Users of our pump set the end of travel themselves, to save glass syringes. We need a stop that they can shift along a guide rod with a hex key and lock anywhere.

The rod is hard-chromed, 5.99 mm across and lightly oiled; it must not be marked. A carriage runs against the stop with up to 180 N, and we want it to hold 450 N. The stop stays on the rod for good, between the carriage and the block that holds the syringes. With the carriage fully back, their clear distance is 155 mm, and the carriage needs 140 mm of it, so keep the stop short.

Measured from the rod's axis, the deck is 11 mm below, and syringe flanges come within 9.7 mm above. Saline drips on it. The yearly need is 1,000.

A set screw would mark the rod, so this is a one-piece clamp collar, 16 mm across and 8 mm long. That leaves 147 mm for the carriage. Stainless 303 stands saline drips if they are wiped off, and turns well.

The bore is 6.03 mm, so the collar slides when loose. A 1 mm slit runs through one side and on past the bore, which leaves a 2.5 mm hinge opposite. An M3 cap screw crosses the slit 5.3 mm from the axis. At 1 N m it pulls about 1,670 N. The lever about the hinge, 12 to 6.75 mm, makes that some 3,000 N on the rod. With friction of 0.1 on two sides, it holds about 600 N, less what the hinge takes; this is to be tested.

The screw's head sits in a counterbore and reaches about 9.8 mm from the axis. That is too far for the side under the flanges, so the slit points to the front and down.

CAD program (OpenSCAD, mm):

```openscad
/*
Collar. A one-piece clamp collar: a cap screw draws its slit shut.

Here the rod's axis is z, and the slit opens toward +x. On the pump the rod lies level, and the slit points 35 degrees below the front.
*/

$fn = 96;
eps = 0.01;

ROD_D = 6;
LEAD_IN = 0.5;
COLLAR_D = 16;
COLLAR_L = 8;
COLLAR_PLAY = 0.03;
COLLAR_SLIT = 1;
COLLAR_RELIEF = 5.5;
// M3 across the slit; at 1 N m the collar holds some 600 N on the oiled rod
COLLAR_SCREW_D = 3;
COLLAR_SCREW_AT = 5.3;
COLLAR_SEAT = 2.8;
COLLAR_COUNTERBORE = 5.8;
CLEARANCE = 3.4;

module sleeve(outside, inside, length, edge) {
    ro = outside / 2;
    ri = inside / 2;
    rotate_extrude()
        polygon([
            [ri + edge, 0],
            [ro - edge, 0],
            [ro, edge],
            [ro, length - edge],
            [ro - edge, length],
            [ri + edge, length],
            [ri, length - edge],
            [ri, edge]
        ]);
}

module screw_hole() {
    // Counterbore, from the seat out toward -y
    rotate([90, 0, 0])
        cylinder(d = COLLAR_COUNTERBORE, h = COLLAR_D / 2);

    // Clearance up to the slit, then the thread's hole beyond it
    rotate([-90, 0, 0]) {
        translate([0, 0, -eps])
            cylinder(d = CLEARANCE, h = COLLAR_SEAT + eps);
        cylinder(d = COLLAR_SCREW_D, h = COLLAR_D);
    }
}

difference() {
    sleeve(COLLAR_D, ROD_D + COLLAR_PLAY, COLLAR_L, LEAD_IN);

    translate([-COLLAR_RELIEF, -COLLAR_SLIT / 2, -eps])
        cube([COLLAR_D, COLLAR_SLIT, COLLAR_L + 2 * eps]);

    translate([COLLAR_SCREW_AT, -COLLAR_SEAT, COLLAR_L / 2])
        screw_hole();
}
```
